- Stiffens one side wall of a stacker's fork, which is a downward-open channel of 6 mm steel, 180 mm wide and 71 mm high.
- Datum: the fork's heel, at the wall's lower edge. There the fork meets an upright carriage plate.
- Each fork carries 6.9 kN, spread over 1200 mm from the heel. The channel alone would reach about 258 MPa at its lower edge.
- A fixed leg, 125 mm wide, lies centrally inside the channel when the fork is down; keep at least 4 mm from it.
- A 12 mm cable tube must fit between this part and the channel's top.
- A wheel opening, 96 mm wide, runs from 662 to 792 mm from the heel in the fork's top.
- Two per fork, two forks: 800 a year.

The channel is strong on top and weak below, since its walls end in bare 6 mm edges. Steel is worth most right at those edges, so I add a flat bar there as a lower flange.

Between wall and leg there are 21.5 mm. A 16 mm bar leaves 5.5 mm clear. At 40 mm high, the pair brings the heel down to 88 MPa and leaves 25 mm above for the cable tube.

The bar is about 700 mm long. There the moment has fallen to some 0.7 kN m, which the channel carries alone at about 50 MPa. A square end would make the stiffness jump, so it is cut at a slant: the lower edge runs to 735 mm and the upper stops at 665 mm.

S355 flat bar comes in this size. One straight cut and one mitre on the saw finish it for welding to wall and carriage plate.

The model, in build123d:

```python
"""Heel bar. Welded inside each web, it is the fork's lower flange.

y runs from the heel toward the fork's tip, z up. The origin is the middle of the bar's section at the heel, 20 above the wall's lower edge.
"""

from math import radians, tan
from build123d import *

HEEL_BAR = (16, 700, 40)
HEEL_SLANT = 60


def side(x=0):
    """Sketch plane (y, z), facing right."""
    return Plane.YZ.offset(x)


def outline(plane, corners):
    """A polygon; a third number rounds that corner."""
    with BuildSketch(plane) as sketch:
        turning = sum(a[0] * b[1] - a[1] * b[0] for a, b in zip(corners, [*corners[1:], corners[0]]))
        Polygon(*[c[:2] for c in (corners if turning > 0 else corners[::-1])], align=None)
        for u, v, radius in (c for c in corners if len(c) == 3 and c[2]):
            fillet(sketch.vertices().sort_by_distance((u, v, 0))[0], radius)
    return sketch.sketch


width, length, height = HEEL_BAR
slant = height / 2 * tan(radians(HEEL_SLANT))
with BuildPart() as bar:
    extrude(outline(side(), [(0, -height / 2), (length + slant, -height / 2), (length - slant, height / 2), (0, height / 2)]), width / 2, both=True)

result = bar.part
```
